Large hinge pins must not creep round in their seats. Each pin's head has two flats, and we want a stop beside one of them.

From the pin's axis, the flats lie at 26, 36 or 41 mm, for pins of 50, 70 and 80 mm. The heads are 10 or 12 mm high. The stop sits on the face that the head bears on. That face is round about the same axis, with a diameter of 120, 150 or 140 mm respectively, and the stop must not overhang it.

Under load the pin is gripped by its own seats, so the stop only catches what creep is left. Eleven per machine do this. A twelfth one carries a hatch's keeper. 120 a year, outdoors.

One block for three pin sizes has to fit the tightest seat. With 0.2 mm of gap to the flat, a block 20 mm deep and 50 mm long reaches 52.5 mm from the axis at its corners on the smallest pin, inside the 60 mm radius. On the 80 mm pin it reaches 66 mm, inside 70.

The 50 mm length covers most or all of each flat. A head that creeps takes up the 0.2 mm in about half a degree, and then bears along a line near one end of its flat, not on the whole face. A thickness of 10 mm matches the lower heads and catches most of the higher ones.

It is laser-cut from S355, which welds readily to the lugs, with 3 mm corner radii. It is set against the flat, welded and painted over.

The model, in build123d:

```python
"""Pin stop, drawn about its own middle and not the pin's axis. The face at z = 0 is welded down, and a long side, along x, lies beside the pin's flat."""

from build123d import *

X, Y, Z = "X", "Y", "Z"
LEFT = (1, 0, 0)
BACK = (0, 1, 0)
UP = (0, 0, 1)
PIN_STOP = (50, 20, 10)


def across(axis, at):
    return {X: Plane.YZ.offset(at), Y: Plane.XZ.offset(-at), Z: Plane.XY.offset(at)}[axis]


def push(sketch, axis, start, end, mode=Mode.ADD):
    extrude(across(axis, start) * sketch, amount=end - start, dir={X: LEFT, Y: BACK, Z: UP}[axis], mode=mode)


def pads(axis, start, end, width, height, *centres, radius=0, mode=Mode.ADD):
    with BuildSketch() as sketch:
        with Locations(*centres or [(0, 0)]):
            RectangleRounded(width, height, radius) if radius else Rectangle(width, height)
    push(sketch.sketch, axis, start, end, mode)


with BuildPart() as piece:
    pads(Z, -PIN_STOP[2], 0, *PIN_STOP[:2], radius=3)

result = piece.part
```
